- Two of these hold a chain sheave at the top of a stacker's moving mast, one on each side.
- Datum: the sheave's axis.
- Above: a beam, underside 58 mm up, to which the cheek is welded.
- Below: the lifting cylinder's seat plate, 56 mm deep, top face 53 mm down, also welded on.
- Between the cheeks: a 40 mm gap for a sheave of Ø98 × 34.
- Through both: a pin for a 25 mm bearing bore. It must neither turn nor walk out, and can be reached only from behind. It takes M5 set screws, one of which stands in a groove 4.15 mm wide round the pin, midway through one cheek.
- Load: 21 kN downward on the pin, shared by two cheeks, with the cylinder pushing up from below.
- Quantity: 1,200 a year.

Most of the force goes straight from the pin down to the cylinder's seat, so the cheek is a flat plate in line with it. Each takes 10.5 kN. In 10 mm S355 the pin bears at 10.5 kN / (25 × 10) = 42 MPa in one cheek. In the other its groove leaves 5.85 mm to bear on, which makes 10.5 kN / (25 × 5.85) = 72 MPa, still far below the steel's yield of 355 MPa. The full section under the pin sees 19 MPa.

Its width is 56 mm, the same as the seat plate, so the lower seam runs the whole depth. Above the axis it flares to 80 mm for a longer seam on the beam, which takes the difference when the two chains pull unequally.

The outline is laser cut. Welding moves things, so the 25 mm pin hole is reamed through both cheeks afterwards, in line. An M5 thread runs from the rear edge at mid-thickness into that hole, for the screw that holds the pin. Then the weldment is coated, with the pin hole and the threads plugged: the pin has only 0.04 mm of play, which paint would fill.

The model, in CadQuery:

```python
"""Yoke cheek. Origin: the sheave's axis."""

import cadquery as cq

BEAM_Z = 2085
SHEAVE_Z = 2027
SHEAVE_BEARING = (25, 62, 25.4)
YOKE_T = 10
YOKE_W = 56
YOKE_Z = 1974


def flipped(corners):
    return [(-x, y) for x, y in reversed(corners)]


def both_sides(half):
    return half + flipped(half)


cheek = (
    cq.Workplane("XY")
    .polyline(both_sides([(YOKE_W / 2, YOKE_Z - SHEAVE_Z), (YOKE_W / 2, 10), (YOKE_W / 2 + 12, BEAM_Z - SHEAVE_Z)]))
    .close()
    .moveTo(0, 0)
    .circle(SHEAVE_BEARING[0] / 2)
    .extrude(YOKE_T)
)
bore = cq.Workplane("YZ", origin=(0, 0, YOKE_T / 2)).circle(5 / 2).extrude(YOKE_W / 2)

result = cheek.cut(bore)
```
